- Drives a 40-tooth, module 1 bronze wheel at 28 mm centres, 40:1, and must hold it when the power is off.
- Positions along the shaft from the wheel's axis.
- Bearings, 8 mm bore, 6 mm wide: −30 to −24 and 17 to 23 mm. They take the thrust on their inner rings.
- Lip seal for an 8 mm shaft: 25 to 29 mm.
- Belt pulley, 6.35 mm bore: 38.5 to 54.5 mm, with an M4 set screw at 42 mm.
- The shaft goes in endwise through a 19.02 mm bore; a 9.5 mm hole lies beyond the −30 mm bearing.
- Wheel torque 5 N m, 8 N m peak: 250 and 400 N along the shaft. 300 rpm, in grease.
- Backlash at most 0.03 mm, though each housing's centres differ slightly.
- Six a year.

For 40:1 with locking, the worm has a single start. The 28 mm centres leave it a 16 mm pitch diameter, so the lead angle is atan(1/16) = 3.6°. Its 18 mm outside passes the 19.02 mm bore.

Bronze wears fast against a rough or soft worm, so this one is 16MnCr5: turned and threaded, case-hardened, its journals ground true to the thread and its flanks polished. A single-point tool cuts the thread, so its offset can suit each housing's measured centres, which holds the backlash without an adjuster.

The worm is 22 mm long over its bevelled ends. Beside it the shaft is 11 mm, stepping to 8 mm at the bearings. The shoulders carry 400 N on 45 mm², 9 MPa. The 8 mm diameter runs on under the seal, then drops to 6.35 mm with a flat for the pulley's screw. A 6.35 mm stub extends the other end.

CAD program (CadQuery, mm):

```python
"""Worm shaft. Along z about the worm's middle; a groove faces +x there."""

import math
import cadquery as cq

LEAD_IN = 0.5
JOURNAL_D, SHOULDER_D = 8, 11
SHAFT_D = 6.35
SHAFT_FLAT = 2.7
MODULE = 1
WORM_PITCH_D = 16
WORM_L = 22
PRESSURE = 20
WORM_LEAD = math.pi * MODULE
WORM_BEARING_W = 6
WORM_NEAR, WORM_FAR, WORM_STUB, WORM_END = -24, 17, -49, 54.5  # shoulders and ends along z
WORM_SEAL_END, WORM_FLAT_FROM = 37, 38.5
WORM_FLOOR = WORM_NEAR - WORM_BEARING_W


def turned(*corners):
    """An outline of (diameter, z) corners revolved about z."""
    return (
        cq.Workplane("XZ")
        .polyline([(d / 2, z) for d, z in corners])
        .close()
        .revolve(360, (0, 0, 0), (0, 1, 0))
    )


WORM_D, WORM_ROOT_D = WORM_PITCH_D + 2 * MODULE, WORM_PITCH_D - 2.5 * MODULE
WORM_FLANK = math.tan(math.radians(PRESSURE))
WORM_GAP = WORM_LEAD / 2 - 2.5 * MODULE * WORM_FLANK  # the groove's width at its root
WORM_RAMP = (WORM_D - SHOULDER_D) / 2
WORM_OUTLINE = [(SHAFT_D - 1, WORM_STUB), (SHAFT_D, WORM_STUB + LEAD_IN), (SHAFT_D, WORM_FLOOR - LEAD_IN), (JOURNAL_D, WORM_FLOOR + LEAD_IN),
                (JOURNAL_D, WORM_NEAR), (SHOULDER_D, WORM_NEAR), (SHOULDER_D, -WORM_L / 2), (WORM_D, WORM_RAMP - WORM_L / 2),
                (WORM_D, WORM_L / 2 - WORM_RAMP), (SHOULDER_D, WORM_L / 2), (SHOULDER_D, WORM_FAR), (JOURNAL_D, WORM_FAR),
                (JOURNAL_D, WORM_SEAL_END - LEAD_IN), (SHAFT_D, WORM_SEAL_END + LEAD_IN), (SHAFT_D, WORM_END - LEAD_IN), (SHAFT_D - 1, WORM_END)]

root, rim = WORM_ROOT_D / 2, WORM_D / 2 + 0.2
mouth = WORM_GAP + 2 * (rim - root) * WORM_FLANK
turn = (
    cq.Workplane("XZ")
    .polyline([(root, -WORM_GAP / 2), (rim, -mouth / 2), (rim, mouth / 2), (root, WORM_GAP / 2)])
    .close()
    .sweep(cq.Wire.makeHelix(WORM_LEAD, WORM_LEAD, root), isFrenet=True)
)

p = turned((0, WORM_STUB), *WORM_OUTLINE, (0, WORM_END)).rotate((0, 0, 0), (0, 0, 1), 90)
for i in range(-4, 4):
    p = p.cut(turn.translate((0, 0, i * WORM_LEAD)))
p = p.cut(
    cq.Workplane("XY", origin=(0, -SHAFT_FLAT - 1, WORM_FLAT_FROM))
    .box(SHAFT_D, 2, WORM_END - WORM_FLAT_FROM, centered=(True, True, False))
)

result = p
```
